At the tip of a robot's wrist the tool flange turns in a thin crossed roller bearing. A ring is needed that clamps the bearing's outer race and carries the outer seal.

Levels run outward from the wrist centre:
- outer race 51 mm across, 64 to 72, standing 1.15 mm out of its housing, whose face is at 70.85 and 65 mm across
- flange neck 43 mm across, turning inside
- seal 43x50x4
- six M3 cap screws on 58 mm, passing through ring and housing into the wrist; their heads may not stand out
- tools may reach back to 81.5

The bearing sees up to 34 N m of tilting moment. The place is exposed to handling and moisture. Output is 1,200 robots a year, one ring each.

The ring has little room between seal and screws, so I make it of C45 steel. It is turned from tube, drilled, tumbled, and painted against rust. Paint goes on the outside and the front face only. Back, bore and screw recesses are masked: a film of 0.05 mm would more than fill the 0.02 mm around the race, shrink the seal's seat and settle under the screw heads. The recesses are touched up once the screws are tight.

It must clamp the race before it touches the housing; otherwise the bearing would be loose under a tight screw. The clamping face is at 72 mm and the skirt around the race ends at 71, so 0.15 mm stays open to the housing. Liquid gasket fills this gap at assembly, or moisture would reach the race and the screws. That skirt is bored 51.04 mm and centres the ring on the race itself.

The clamping lip has a 47 mm bore: it covers 2 mm of the race and clears the turning neck by 2 mm. Beyond it a 50 mm seat, 4 mm deep, takes the seal flush with the outer face at 78.

The outside is 66 mm. The six screw heads are sunk 3.2 mm, which leaves 1 mm of steel on both sides of each, toward the seal and toward the outside.

The part in build123d (millimetres):

```python
"""Bearing holder."""

from collections import namedtuple
from math import acos, atan2, cos, hypot, pi, radians, sin, sqrt
from build123d import *

WORLD = Location()
AHEAD = Location(Plane.YZ)


def up(z):
    return Pos(0, 0, z)


def polar(d, angles):
    return [(d / 2 * cos(radians(a)), d / 2 * sin(radians(a))) for a in angles]


def ring(d, count, start=0.0):
    return polar(d, [start + 360 * k / count for k in range(count)])


def spots(at, z, points):
    """Places on one level of a frame."""
    return [at * Pos(u, v, z) for u, v in points]


def normal(a, b):
    """The outward direction of the tangent from one circle of a chain to the next."""
    return atan2(b[1] - a[1], b[0] - a[0]) - acos((a[2] - b[2]) / hypot(b[0] - a[0], b[1] - a[1]))


Holes = namedtuple("Holes", "kind d depth places")
Turned = namedtuple("Turned", "outside bore holes flats keyseats keyway teeth", defaults=((), (), (), (), None, None))
SLIP = 0.04
LEAD_IN = 0.4
PITCH = {3: 0.5, 4: 0.7, 5: 0.8, 6: 1, 8: 1.25, 10: 1.5, 12: 1}
CLEAR = {3: 3.4, 4: 4.5, 5: 5.5, 6: 6.6, 8: 8.4, 10: 12, 12: 12.3}
SINK = {3: 6, 4: 8, 5: 9.5, 6: 11, 8: 21, 10: 21, 12: 21}
SLOT_TRAVEL = 3
NOSE_D = 65
HOLDER_X = 72
NOSE_END = 78


def pulley_d(form, count):
    """Over the teeth."""
    return round(form.pitch * count / pi - 2 * form.cord, 2)


CHEEK_SINK = 3.2
FLANGE_SEAL = 74
NOSE_BOLTS = ring(58, 6, 30)
HOLDER_BACK = HOLDER_X - 1
BEARING_HOLDER = Turned([(NOSE_D + 1, HOLDER_BACK, NOSE_END)], [(51 + SLIP, HOLDER_BACK, HOLDER_X), (47, HOLDER_X, FLANGE_SEAL), (50, FLANGE_SEAL, NOSE_END)],
                        [Holes("clear", CLEAR[3], NOSE_END - HOLDER_BACK, spots(WORLD, NOSE_END, NOSE_BOLTS)),
                         Holes("sunk", SINK[3], CHEEK_SINK, spots(WORLD, NOSE_END, NOSE_BOLTS))])


def outline(chain, inset=0.0):
    """The face inside a chain."""
    discs = [(u, v, r - inset) for u, v, r in chain]
    if len(discs) == 1:
        return Pos(*discs[0][:2]) * Face(Wire.make_circle(discs[0][2]))
    normals = [normal(a, b) for a, b in zip(discs, discs[1:] + discs[:1])]

    def rim(k, angle):
        u, v, r = discs[k % len(discs)]
        return u + r * cos(angle), v + r * sin(angle)

    edges = []
    for k, leave in enumerate(normals):
        arrive = normals[k - 1]
        swept = (leave - arrive) % (2 * pi) - (2 * pi if discs[k][2] < 0 else 0)
        edges.append(Edge.make_three_point_arc(rim(k, arrive), rim(k, arrive + swept / 2), rim(k, leave)))
        edges.append(Edge.make_line(rim(k, leave), rim(k + 1, leave)))
    return Face(Wire(edges))


def slot_chain(width, angle, u, v, travel=SLOT_TRAVEL):
    return [(u + du, v + dv, width / 2) for du, dv in ring(travel, 2, angle)]


def half_section(points):
    """A face through (radius, level) points, to revolve about z."""
    return Face(Wire.make_polygon([(r, 0, z) for r, z in points]))


def flank(steps):
    return [(d / 2, z) for d, z0, z1 in steps for z in (z0, z1)]


def turned_points(outside, bore=()):
    """The half section of a turned piece, anticlockwise, with a lead-in on every outer corner."""
    z0, z1 = outside[0][1], outside[-1][2]
    solid_end = [(0, z0, bore[0][1] if bore else z1)] if not bore or bore[0][1] > z0 else []
    points = flank(outside) + flank([*solid_end, *bore])[::-1]
    eased = []
    for before, corner, after in zip(points[-1:] + points, points, points[1:] + points[:1]):
        back, on = Vector(before) - Vector(corner), Vector(after) - Vector(corner)
        shortest = min(back.length, on.length)
        if corner[0] and shortest > 0.9 and on.cross(back).Z > 0:
            size = LEAD_IN if shortest > 1.4 else LEAD_IN / 2
            eased += [tuple(Vector(corner) + way.normalized() * size)[:2] for way in (back, on)]
        else:
            eased.append(corner)
    return eased


def prism(chain, z0, z1, at=WORLD, inset=0.0, taper=0.0, mode=Mode.ADD):
    extrude(at * up(z0) * outline(chain, inset), z1 - z0, taper=taper, mode=mode)


def block(x0, x1, width, z0, z1, at=WORLD, mode=Mode.ADD):
    with Locations(at * Pos(x0, 0, z0)):
        Box(x1 - x0, width, z1 - z0, align=(Align.MIN, Align.CENTER, Align.MIN), mode=mode)


def sink(d, depth, places):
    with Locations(*places):
        Cylinder(d / 2, depth, align=(Align.CENTER, Align.CENTER, Align.MAX), mode=Mode.SUBTRACT)


def pilot_hole(holes):
    """Diameter and depth of the drilling that goes before a tap or reamer."""
    if holes.kind.startswith("tapped"):
        return holes.d - PITCH[holes.d], holes.depth + 3 * PITCH[holes.d]
    return round(holes.d - 0.2, 1), holes.depth + 1


def drill(*patterns):
    for holes in patterns:
        sink(holes.d, holes.depth, holes.places)
        if holes.kind in ("tapped", "reamed"):
            sink(*pilot_hole(holes), holes.places)


def key_chain(key, z):
    return slot_chain(key.width, 90, 0, z, key.length - key.width)


def keyway_top(key):
    return key.shaft / 2 - key.sunk + key.width + 0.2


def keyway(key, z0, z1):
    block(0, keyway_top(key), key.width + key.play, z0, z1, mode=Mode.SUBTRACT)


def tooth_chain(teeth):
    """A pulley's outline from its gap on +x: round roots, and round tips that run out in the turned rim."""
    form, rim = teeth.form, pulley_d(teeth.form, teeth.count) / 2
    root = form.groove / 2
    aside = root + 1.1 * form.tip
    along = sqrt((rim - 0.85 * form.tip) ** 2 - aside**2)
    gap = [(along, -aside, form.tip), (rim - form.depth + root, 0, -root), (along, aside, form.tip)]
    return [(u * c - v * s, u * s + v * c, r) for c, s in ring(2, teeth.count) for u, v, r in gap]


sizes = BEARING_HOLDER

with BuildPart() as piece:
    revolve(half_section(turned_points(sizes.outside, sizes.bore)), Axis.Z)
    for flat in sizes.flats:
        block(flat.height, 2 * flat.height, 2 * flat.height, flat.z0, flat.z1, mode=Mode.SUBTRACT)
    for key, z in sizes.keyseats:
        prism(key_chain(key, z), key.shaft / 2 - key.sunk, key.shaft / 2, AHEAD, mode=Mode.SUBTRACT)
    if sizes.keyway:
        keyway(sizes.keyway, *min(sizes.bore)[1:])
    for z0, z1 in sizes.teeth.spans if sizes.teeth else ():
        gaps = Face(Wire.make_circle(max(sizes.outside)[0]), [outline(tooth_chain(sizes.teeth)).outer_wire()])
        extrude(up(z0) * gaps, z1 - z0, mode=Mode.SUBTRACT)
    drill(*sizes.holes)

result = piece.part
```
